This sliding stem shuts a 2 mm beam hole in an electron column. Positions lie along its axis, outward from the column's face; the beam crosses at −70.

- The seat faces down. At the beam it is 3.7 above the stem's axis, and it rises outward at 10°.
- Stroke 10, inward to shut. Open, the stem stays clear of the beam hole.
- Guide bores are Ø12 in stainless steel, with an 11.5 × 2 O-ring in a Ø15.1 gland at 10.
- Stops: the guide's shoulder at 24 when shut, the air cylinder's nose at 53 when open. Beyond Ø12 the bore is Ø14.5.
- The piston rod's M6 end reaches 10 past the nose.
- An upright Ø4 pin at −49, its top 4.8 below the axis, stops rotation.
- Drive up to 400 N. High vacuum, non-magnetic. 60 a year.

A flat gate would drag its seal across the seat, so I use the 10° slope. Over the 10 stroke the faces part by 1.7. The ring is squeezed by 0.3, so it still rubs over the last 1.7 of the stroke (0.3 / sin 10°), and is clear of the seat for the other 8.3.

The stem is Ø11.95, turned from tin bronze CuSn12, which is non-magnetic close to the beam and runs on the stainless guides. Titanium is non-magnetic too, but bare titanium galls on stainless steel in vacuum, and the stem could seize. Open, its tip stands 4 from the beam's axis. The sloping face is milled into the tip and takes a 3.8 × 1.5 O-ring in a groove 1 deep. Shut, the faces are 0.2 apart, which leaves 20% squeeze.

A Ø14 collar begins at 34 when open. It lands on the guide's shoulder after exactly 10, so the shoulder takes the cylinder's force and not the ring. The collar's end meets the cylinder's nose at 53 and is tapped M6, 14 deep. A 4.1 wide slot underneath runs along the pin with 0.2 over its top. It ends well short of the stem seal.

The model, in CadQuery:

```python
"""Valve gate."""

from math import cos, radians, sin
import cadquery as cq

valve_stroke = 10
bonnet_l = 65
wedge, gate_lift = 10, 0.2  # the seat slopes, so that the ring lifts off as the gate draws back
gate_face = cq.Plane(
    origin=(0, 3.7 - gate_lift, -70 + valve_stroke),
    xDir=(1, 0, 0),
    normal=(0, cos(radians(wedge)), -sin(radians(wedge))),
)
gate_key_y = -4.8

shank_top = 24 + valve_stroke
gate_top = bonnet_l - 12

# Tin bronze: bare titanium would gall on the stainless guides
gate = (
    cq.Workplane("XY", origin=(0, 0, -66))
    .circle(11.95 / 2)
    .extrude(shank_top + 66)
    .faces("<Z")
    .chamfer(0.8)
)
head = cq.Workplane("XY", origin=(0, 0, shank_top)).circle(14 / 2).extrude(gate_top - shank_top)

# The sloping face, and the groove for the sealing ring in it
face_cut = cq.Workplane(gate_face).center(0, -5).rect(14, 30).extrude(6)
ring_groove = cq.Workplane(gate_face).circle(7.8 / 2).circle(3.9 / 2).extrude(-1)

# The keyway, open at the bottom
keyway = (
    cq.Workplane("XZ", origin=(0, gate_key_y + 0.2, -53))
    .rect(4.1, 34)
    .extrude(7 + gate_key_y + 0.2)
    .edges("|Y")
    .fillet(2)
)

# The blind bore in the outer end
bore = cq.Workplane("XY", origin=(0, 0, bonnet_l - 26)).circle(6 / 2).extrude(26)

result = gate.union(head).cut(face_cut).cut(ring_groove).cut(keyway).cut(bore)
```
